Needed 20,000 times a year, this is the closing disc of a DN80 butterfly valve for water at 16 bar and up to 130 °C. It turns 90° about z in a rubber seat of 79 mm bore, which also has spherical pads of radius 39.55 round both shaft holes, and when open it swings out past the body's faces, 23 mm from the centre, into pipes of 82.5 mm bore. From the disc's centre, a 13.92 mm plain shaft comes up to z = -23; from above comes a shaft with a spline (module 0.5, 24 teeth, 20°, one flat 5.55 mm from the axis toward the disc's edge) between z = 17 and 26 and a 13.92 mm journal from z = 33.4 outward, and it brings up to 50 N·m.

The rim rubs on rubber at every stroke, so a coating would wear; solid 304 does not need one. Investment casting gives the smooth lens and hubs close to size, and only the sealing sphere and the sockets are machined.

The sphere is turned to 80 mm, which squeezes the seat by 0.5 mm all round. Its edges are rounded to R1 to spare the rubber. The lens is 11 mm thick in the middle and 3.6 mm at the rim before rounding, so it blocks little of the flow when open.

The hubs are 23 mm across, which leaves 4.5 mm round the 14 mm sockets. The spline is broached with 0.05 mm play on the flanks and ends in an undercut 2.5 mm wide, where the chips break off. Its flat admits the shaft one way only. The socket mouths are chamfered.

CAD program (build123d, mm):

```python
"""Disc."""

from math import acos, cos, degrees, pi, radians, sin, sqrt, tan
from build123d import *

STEM_BORE = 14
DISC_R, DISC_RIM, RIM_ROUND, DISC_MID, HUB_R, HUB_NOSE = 40, 3.6, 1, 11, 11.5, 6.5
SOCKET_Z = 23
PILOT_Z = 27
SPLINE_HOLE = 11.2
MOUTH_EDGE = 0.5
CHIP_D, CHIP_Z, CHIP_W = 13.6, 14, 2.5  # undercut into which the broach breaks its chips
MODULE, SPLINE_TEETH, PRESSURE_ANGLE = 0.5, 24, 20  # involute spline; the shaft's is 13 mm across, to pass the rubber seat's 13 mm shaft hole
SPLINE_PLAY = 0.05
MASTER_FLAT = 5.55
DRAFT = 1


def slope(angle):
    return tan(radians(angle))


def polar(r, angle):
    return r * cos(radians(angle)), r * sin(radians(angle))


MOUTH_Z = sqrt(DISC_R**2 - (STEM_BORE / 2) ** 2) - STEM_BORE / 2 - MOUTH_EDGE  # point of the cone that chamfers each socket
SPLINE_D = MODULE * (SPLINE_TEETH + 2)


def turned(*points):
    """A solid of revolution about z, from (r, z) points."""
    with BuildPart() as part:
        with BuildSketch(Plane.XZ):
            Polygon(*points, align=None)
        revolve(axis=Axis.Z)
    return part.part


def peg(d, z0, z1, draft=DRAFT):
    """A round peg or core pin that is d across at z0 and narrows toward z1."""
    return turned((0, z0), (d / 2, z0), (d / 2 - abs(z1 - z0) * slope(draft), z1), (0, z1))


def blend(pair, radius):
    """Two solids as one, with a fillet where they meet."""
    whole = pair[0] + pair[1]
    return whole.fillet(radius, new_edges(*pair, combined=whole))


def spline_points(tip_d, play=0):
    """Root, middle and tip of each flank of the involute spline, once round."""
    alpha, pitch_r = radians(PRESSURE_ANGLE), MODULE * SPLINE_TEETH / 2
    root_r = pitch_r - 1.25 * MODULE
    flank = []
    for r in (root_r, (root_r + tip_d / 2) / 2, tip_d / 2):
        a = acos(min(pitch_r * cos(alpha) / r, 1))
        flank.append((r, degrees(pi / 2 / SPLINE_TEETH + tan(alpha) - alpha - tan(a) + a + play / r)))
    tooth = [(r, -a) for r, a in flank] + flank[::-1]
    return [polar(r, a + 360 * k / SPLINE_TEETH) for k in range(SPLINE_TEETH) for r, a in tooth]


def drilled(d, z0, z1):
    """A blind hole from z0 to z1, with the drill's point."""
    return turned((0, z0), (d / 2, z0), (d / 2, z1), (0, z1 + (d / 2 / slope(59)) * (1 if z1 > z0 else -1)))


def disc_casting(radius, edge):
    """A lens with two bullet-shaped hubs, inside a sphere; rim and hub ends are rounded, to spare the rubber seat."""
    sag, nose = (DISC_MID - DISC_RIM) / 2, SOCKET_Z + 3 - HUB_NOSE
    lens_r = (DISC_R**2 + sag**2) / (2 * sag)
    with BuildPart() as hub:
        with BuildSketch(Plane.YZ):
            with Locations((0, HUB_NOSE + nose), (0, DISC_R + 2)):
                Ellipse(HUB_R, nose)
            with Locations((0, HUB_NOSE + nose)):
                Rectangle(2 * HUB_R, DISC_R + 2 - HUB_NOSE - nose, align=(Align.CENTER, Align.MIN))
            split(bisect_by=Plane.YZ, keep=Keep.BOTTOM)
        revolve(axis=Axis.Z)
    lens = Pos(0, DISC_MID / 2 - lens_r) * Rot(0, 0, -90) * Solid.make_sphere(lens_r)
    with BuildPart() as disc:
        add(blend([lens, hub.part], 4))
        Box(99, 99, 99, align=(Align.CENTER, Align.MIN, Align.MIN), mode=Mode.INTERSECT)
        mirror(about=Plane.XY)
        mirror(about=Plane.XZ)
        Sphere(radius, rotation=(0, 0, 90), mode=Mode.INTERSECT)
        fillet([e for e in disc.edges() if abs((e @ 0.5).length - radius) < 1e-3 and min(abs((e @ u).Y) for u in (0, 0.5, 1)) > 1], edge)
    return disc.part


def spline_section(tip_d, play=0):
    """The spline with its master flat, which lies toward +x."""
    with BuildSketch() as section:
        Polygon(*spline_points(tip_d, play), align=None)
        split(bisect_by=Plane.YZ.offset(MASTER_FLAT + 2 * play), keep=Keep.BOTTOM)
    return section.sketch


with BuildPart() as disc:
    add(disc_casting(DISC_R, RIM_ROUND))
    add([drilled(STEM_BORE, -DISC_R, -SOCKET_Z + 1), drilled(SPLINE_HOLE, DISC_R, CHIP_Z - 0.5), peg(STEM_BORE, PILOT_Z, DISC_R, 0)], mode=Mode.SUBTRACT)
    mouth = turned((0, MOUTH_Z), (DISC_R - MOUTH_Z, DISC_R), (0, DISC_R))
    add([mouth, mouth.mirror(Plane.XY), peg(CHIP_D, CHIP_Z, CHIP_Z + CHIP_W, 0)], mode=Mode.SUBTRACT)
    with BuildSketch(Plane.XY.offset(PILOT_Z)):
        add(spline_section(SPLINE_D + 0.2, SPLINE_PLAY))
    extrude(amount=CHIP_Z + CHIP_W - PILOT_Z, mode=Mode.SUBTRACT)

result = disc.part
```
